- Fixed axle for one finger of a robot gripper, hung from the frame above.
- Datum: underside of the frame's flange, which is 1.52 mm thick with a 2.6 mm hole. An M2.5 × 6 screw comes through from above.
- The finger's plastic hub has a 4.5 mm bore and is 12.9 mm long. Its lower end is pressed into the finger, which closes the bore there by about 0.06 mm. It must turn freely, with a little end float, and must not drop off.
- Room below the hub: 6 mm deep, 12 mm across.
- Load: 25 N sideways, 12 mm below the flange.
- The finger is taken off for repair with a screwdriver and a spanner. 3,000 a year.

The pin must carry the hub, keep it on, and come away with one screw. I turn it from 6 mm hexagon bar in free-cutting 303 stainless, which needs no plating that could wear into the hub.

The bar's own flats form the head, 3.4 mm high. It retains the hub and gives a spanner its grip while the screw is tightened, with no milling.

The shank is 4.38 mm in diameter for 0.12 mm of play, of which about 0.06 mm is left where the hub is pressed into the finger, and 13.05 mm long, which leaves the hub 0.15 mm of float when the end is drawn hard against the flange.

That end is tapped M2.5, 6 mm deep; the screw engages 4.5 mm. The side load makes 25 × 12 = 300 N mm. The end face bears on the flange in a ring, 2.6 mm inside and 3.78 mm outside, so the screw must clamp with about 300 × 8 × 3.78 / (3.78² + 2.6²) = 430 N to keep it from lifting at one side. On the 3.39 mm² of an M2.5 thread that is 127 N/mm², about 40% of the proof stress of a class 4.8 screw. A 0.3 mm chamfer leads the shank into the hub.

CAD program (CadQuery, mm):

```python
"""Pivot pin. Its head lies below z = 0; one screw draws its tapped end against the frame."""

import math

import cadquery as cq

SHEET = 1.52
FINGER_T = 1.9
HORN_FLOOR = 1.2
MICRO_EAR_Z = 17.5
MICRO_EAR_T = 1.8
MICRO_SPLINE_TOP = 29.5
MICRO_TALL = MICRO_SPLINE_TOP + HORN_FLOOR
FRAME_TOP = 10.1
FRAME_BOTTOM = -15.6
FINGER_UNDER = FRAME_BOTTOM - MICRO_EAR_Z - MICRO_EAR_T + MICRO_TALL
PIVOT_HEAD = (6, 3.4)
HUB_BORE = 4.5
HUB_PROUD = 0.2
HUB_FLOAT = 0.15
PIVOT_PLAY = 0.12
PIVOT_THREAD = 6
PIVOT_EDGE = 0.3
HUB_L = FRAME_TOP - SHEET - FINGER_UNDER - FINGER_T - HUB_FLOAT / 2
PIVOT_L = HUB_L + FINGER_T + HUB_PROUD + HUB_FLOAT

flats, high = PIVOT_HEAD
pin = (
    cq.Workplane("XY")
    .polygon(6, flats / math.cos(math.pi / 6))
    .extrude(-high)
    .faces(">Z")
    .workplane()
    .circle((HUB_BORE - PIVOT_PLAY) / 2)
    .extrude(PIVOT_L)
    .faces(">Z")
    .edges()
    .chamfer(PIVOT_EDGE)
    .faces(">Z")
    .workplane()
    .hole(2.5, PIVOT_THREAD)  # tapped M2.5
)

result = pin
```
